One link of a small robot's parallel-link arm is turned directly by a servo and lifts the head. Coordinates are on the link: origin on the servo's axis, x toward the head's pivot, y up.

- Servo horn: its hub, 7.2 mm across, passes through the link at the origin. Two M2 screws join horn and link, 8.1 and 12.5 from the axis on a line 17° above x.
- Head pivot: a 3 mm push rivet at x 59; it must turn freely.
- A cross-piece is riveted on with two 4 mm push rivets, 8 apart, centred on (43.2, 7.1), on a line falling 18° toward the head.
- A second link moves in the same plane below. At the top of the lift its upper edge comes up to a line from (0, −6.5) to (21, −1.8).

The servo stalls at 0.18 N m. Indoor use; 3,000 a year.

All the connections lie in one plane, so this is a flat piece, laser-cut with all its holes in one set-up from 1.5 mm aluminium 5052-H32 and painted white.

It can't be a straight bar. The cross-piece's rivets lie 7.1 mm above the pivot line, and a bar 7.6 mm high on that line would strike the link below at the top of the lift. The blank therefore bows upward between two round eyes, and its larger eye, 5.4 mm in radius, passes the lower link with about 1 mm to spare.

A 7.5 mm bore clears the horn's hub, and one slot 2.3 mm wide takes both horn screws. There the link is about 12 mm high: at stall, 180 N mm / 38 mm³ gives 5 MPa, far below what the sheet bears. The head's pivot hole is 3.3 mm for the 3 mm rivet, and the cross-piece's holes are 4.2 mm.

CAD program (build123d, mm):

```python
"""Drive link."""

import math
from build123d import *

T = 1.5
GRID = 8  # pitch of the cross-piece's rivet holes
GRID_HOLE = 4.2
PIVOT_HOLE = 3.3
HORN_HUB_D = 7.2
LINK_L = 59
LINK_TIP_R = 3.8
UPPER_ROOT_R = 5.4
UPPER_OUTLINE = [(-1, 5), (3.2, 9, 5), (33.1, 15.3, 10), (57.6, 7.3, 4), (60.5, 2.5), (LINK_L, 0), (56.5, -2.2), (36.9, 4, 4), (3.5, -3.5)]
BRIDGE_AT, BRIDGE_ANGLE = (43.2, 7.1), -18  # middle of the two bridge rivets, and their line
HORN_ANGLE, HORN_SLOT, HORN_SLOT_W = 17, (6.7, 12.6), 2.3


def polar(r, angle):
    return r * math.cos(math.radians(angle)), r * math.sin(math.radians(angle))


def outline(corners):
    """A polygon of (x, y) or (x, y, radius) corners."""
    points = [c[:2] for c in corners]
    turn = sum(a[0] * b[1] - b[0] * a[1] for a, b in zip(points, points[1:] + points[:1]))
    with BuildSketch() as shape:
        Polygon(*(points if turn > 0 else points[::-1]), align=None)
        for x, y, *radius in corners:
            if radius:
                fillet(shape.vertices().sort_by_distance((x, y, 0))[0], radius[0])
    return shape.sketch


def link_blank(corners, root_r):
    """A dog-leg with a round eye at each end and the head pivot's hole."""
    with BuildSketch() as blank:
        add(outline(corners))
        Circle(root_r)
        with Locations((LINK_L, 0)):
            Circle(LINK_TIP_R)
        fillet([blank.vertices().sort_by_distance(p)[0] for p in ((root_r, -2.8, 0), (LINK_L - LINK_TIP_R, -1.8, 0))], 4)
        with Locations((LINK_L, 0)):
            Circle(PIVOT_HOLE / 2, mode=Mode.SUBTRACT)
    return blank.sketch


def upper_blank():
    with BuildSketch() as blank:
        add(link_blank(UPPER_OUTLINE, UPPER_ROOT_R))
        with Locations(Location(BRIDGE_AT, BRIDGE_ANGLE)):
            with GridLocations(GRID, 0, 2, 1):
                Circle(GRID_HOLE / 2, mode=Mode.SUBTRACT)
    return blank.sketch


near, far = HORN_SLOT
with BuildPart() as link:
    with BuildSketch():
        add(upper_blank())
        Circle(HORN_HUB_D / 2 + 0.15, mode=Mode.SUBTRACT)
        with Locations(polar((near + far) / 2, HORN_ANGLE)):
            SlotCenterToCenter(far - near, HORN_SLOT_W, rotation=HORN_ANGLE, mode=Mode.SUBTRACT)
    extrude(amount=T)

result = link.part
```
